- End piece of a tubular lifting shaft. It carries one chain sprocket and runs in one bearing.
- Datum: the sprocket's mid-plane; outward is positive.
- Tube's end piece, structural steel: bore 80 mm, from -90 to -42 mm. The joint is permanent.
- Sprocket hub: bore 80 mm, from -42 to +50 mm, keyway 22 mm wide, for a square-ended key 22 x 14 x 70 mm.
- Bearing ring: bore 80 mm, from +55 to +138 mm, its balls at +105 mm.
- Peak load: 19 kN of chain pull at the sprocket and 1,470 N m of torque.
- Hub and bearing slide on from the outer end.
- Four are needed each year.

All three neighbours have the same 80 mm bore, so the journal needs no steps. Bright S355 bar is bought to size, sawn to 235 mm and given 0.5 mm lead-ins on the lathe. S355 is chosen over a harder shaft steel because the piece is welded into the tube's end.

That weld must lie within the tube's end piece: the sprocket hub stands right against it, and a fillet there would push the hub toward the bearing ring, which is only 5 mm away. The end piece's designer is therefore asked for a bevel of 8 mm x 45° at the outer end of its bore; the weld fills it and is ground flush. Without that bevel the journal must not be welded in. The journal itself stays plain there.

The journal reaches 7 mm past the bearing ring, so the ring is supported right to its outer end.

The keyway is 92 mm long and 9 mm deep. Its cutter leaves round ends, so 92 mm gives the square-ended key 70 mm of straight seat, flush with the hub's outer end.

The bar's weakest section is at the keyway under the chain. The bending moment there is 19,000 x 105 = 2.0 million N mm, over a section modulus of about 44,000 mm³: some 45 MPa, or about 53 MPa together with the torque.

The weld is weaker still, as the same moment and torque pass through it into the tube. With 6 of its 8 mm counted as sound, its section modulus round the 80 mm bar is about 30,000 mm³: some 66 MPa from bending and 24 MPa from the torque, about 70 MPa together. The bevel must therefore not be made smaller.

CAD program (build123d, mm):

```python
"""Plain journal. It lies along x, its outer end toward +x; the sprocket's mid-plane is at x = 1500."""

from build123d import *

HALF_WIDTH = 1725
KEYS = {30: (8, 7, 4), 40: (12, 8, 5), 50: (14, 9, 5.5), 80: (22, 14, 9)}
LEAD_IN = 0.5
LIFT_MOTOR = (80, 200, 150, 60, 220, 470, 100, 16)
JOURNAL_D = 80
JOURNAL_FROM = 1410
CHAIN_X, LINK_X, DRIVE_X = 1500, 1683, HALF_WIDTH + 45
BRAKE_X = DRIVE_X + LIFT_MOTOR[1]
BRAKE_L = 190
SPROCKET_KEY_L = 70  # form B, which bears over its whole length
SPROCKET_SEAT = SPROCKET_KEY_L + KEYS[JOURNAL_D][0]
LIFT_KEYS = [(CHAIN_X + 15, SPROCKET_SEAT), (LINK_X, SPROCKET_SEAT), (DRIVE_X + LIFT_MOTOR[1] / 2, 140), (BRAKE_X + BRAKE_L / 2, 140)]  # sprocket, link sprocket, motor, brake
JOURNALS = {"plain": (1645, LIFT_KEYS[:1]), "link": (1721, LIFT_KEYS[:2]), "drive": (BRAKE_X + BRAKE_L, LIFT_KEYS)}  # end, keys
UP, DOWN, RIGHT, LEFT, REAR, FRONT = (Vector(v) for v in ((0, 0, 1), (0, 0, -1), (1, 0, 0), (-1, 0, 0), (0, 1, 0), (0, -1, 0)))


def facing(spot, way, along=None):
    """A place whose z points the given way; if that is level, its y points up."""
    if along is None:
        along = RIGHT if abs(way.Z) > 0.9 else UP.cross(way)
    return Plane(spot, along, way).location


def rod(start, way, length, d, wall=0, mode=Mode.ADD):
    """A length of round bar or, with a wall, of tube."""
    with BuildSketch(Plane(facing(start, way))) as section:
        Circle(d / 2)
        if wall:
            Circle(d / 2 - wall, mode=Mode.SUBTRACT)
    extrude(section.sketch, amount=length, dir=way, mode=mode)


def slots(way, middles, length, w, depth, turn=0):
    with BuildSketch(*[Plane(facing(middle, way)) for middle in middles]) as outline:
        SlotOverall(length, w, rotation=turn)
    extrude(outline.sketch, amount=depth, dir=-way, mode=Mode.SUBTRACT)


def key_seats(d, seats):
    """Keyways on top of a shaft that lies along x."""
    w, _, depth = KEYS[d]
    for x, length in seats:
        slots(UP, [(x, 0, d / 2)], length, w, depth)


def keyed_bar(d, start, end, keys, play=0):
    """Bright bar h8 along x, for bores H7, with a lead-in at both ends and its keyways in line; each hub is pushed on until it covers its key."""
    with BuildPart() as shaft:
        rod((start, 0, 0), RIGHT, end - start, d - play)
        chamfer(shaft.edges().filter_by(GeomType.CIRCLE), LEAD_IN)
        if keys:
            key_seats(d, keys)
    return shaft.part


result = keyed_bar(JOURNAL_D, JOURNAL_FROM, *JOURNALS['plain'])
```
